Between two cheek plates, 30 mm apart, a lead screw swings a landing leg. One block must hold the gearmotor and take the screw's thrust, up to 840 N either way at a stall.

Heights are from the leg's pivot:
- Screw axis at 22.0 mm. It runs in two flanged bushes, 7 mm outside, pressed in from opposite faces; each reaches 3 mm in.
- Gearmotor axis at 42.0 mm, with a 6 mm pilot and two M2 threads 17 mm apart, level with the axis.
- Each cheek has M3 clearance holes at 25 and 35 mm, and 3 mm dowel holes at 14.5 and 51.5 mm.

The screw must stay in line with guide slots in the cheeks. On the face away from the motor, a 21.6 mm gear turns 2.1 mm off, centred on the motor's axis. We need 120 a year.

Alignment comes from dowels and not from screws in clearance holes. Two 2.97 mm holes are reamed right through the block, and pins pressed in from each side fit the cheeks. The screw's axis is 7.5 mm from the lower pins and 29.5 mm from the upper ones, so the two lower pin ends take 670 N of the 840 N, and each sees about 47 MPa in shear. Four M3 threads, two in each edge, only hold the cheeks on.

The block is 30 mm wide, to fill the gap, and 44 mm high, from 11 to 55 mm, which leaves 2 mm of metal outside each dowel. It is 6 mm thick, so the two bushes meet in the middle and a flange stands on each face for thrust.

The gear sweeps over the motor's screws, so their 2.4 mm holes are countersunk.

7075-T6 is milled with outline and both bores in one set-up, which fixes the gears' 20 mm centre distance.

CAD program (CadQuery, mm):

```python
"""Motor block."""

import math
import cadquery as cq

PITCH = {2: 0.4, 3: 0.5, 4: 0.7, 5: 0.8, 6: 1}
CLEAR = {2: 2.4, 3: 3.4, 4: 4.5, 5: 5.5, 6: 6.6}
CHEEK_GAP = 30
HORN_AT, LINK_LENGTH, PAST_CENTRE = (18, -7), 29, 1
SCREW_Z = HORN_AT[1] + math.sqrt(LINK_LENGTH ** 2 - PAST_CENTRE ** 2)
GEAR_MODULE = 0.8
GEAR_TEETH = 25
GEARMOTOR_Z = SCREW_Z + GEAR_MODULE * GEAR_TEETH
GEARMOTOR_HOLES = 17
MOTOR_PILOT_D = 6
BLOCK_T = 6
BLOCK_THREAD = 7
MOTOR_BLOCK_SPAN, MOTOR_BLOCK_SCREWS, MOTOR_BLOCK_DOWELS = (11, 55), (25, 35), (14.5, 51.5)
DOWEL_PRESS = 2.97
THRUST_BUSH_D = 7


def tapped(points, d, depth):
    """A blind thread with its core hole three pitches deeper."""
    thread = points.circle(d / 2).extrude(-depth)
    core = points.circle((d - PITCH[d]) / 2).extrude(-(depth + 3 * PITCH[d]))
    return thread.union(core)


def retract_block(span, seat, screws, dowels):
    """Two dowels in each edge, in holes that are reamed right through, set its bush in line with the cheeks' guide slots."""
    block = (
        cq.Workplane("YZ")
        .moveTo(0, (span[0] + span[1]) / 2)
        .rect(CHEEK_GAP, span[1] - span[0])
        .moveTo(0, SCREW_Z)
        .circle(seat / 2)
        .extrude(BLOCK_T)
    )
    edge = cq.Workplane("XZ", origin=(BLOCK_T / 2, -CHEEK_GAP / 2, 0))
    threads = tapped(edge.pushPoints([(0, z) for z in screws]), 3, BLOCK_THREAD)
    reamed = (
        cq.Workplane("XZ", origin=(BLOCK_T / 2, 0, 0))
        .pushPoints([(0, z) for z in dowels])
        .circle(DOWEL_PRESS / 2)
        .extrude(CHEEK_GAP, both=True)
    )
    return block.cut(threads).cut(threads.mirror("XZ")).cut(reamed)


motor_face = cq.Workplane("ZY", origin=(0, 0, GEARMOTOR_Z))

result = (
    retract_block(MOTOR_BLOCK_SPAN, THRUST_BUSH_D, MOTOR_BLOCK_SCREWS, MOTOR_BLOCK_DOWELS)
    .copyWorkplane(motor_face)
    .pushPoints([(0, 0)])
    .hole(MOTOR_PILOT_D, BLOCK_T)
    .copyWorkplane(motor_face)
    .pushPoints([(0, s * GEARMOTOR_HOLES / 2) for s in (1, -1)])
    .cskHole(CLEAR[2], 2 * 2.25, 90, BLOCK_T)
)
```
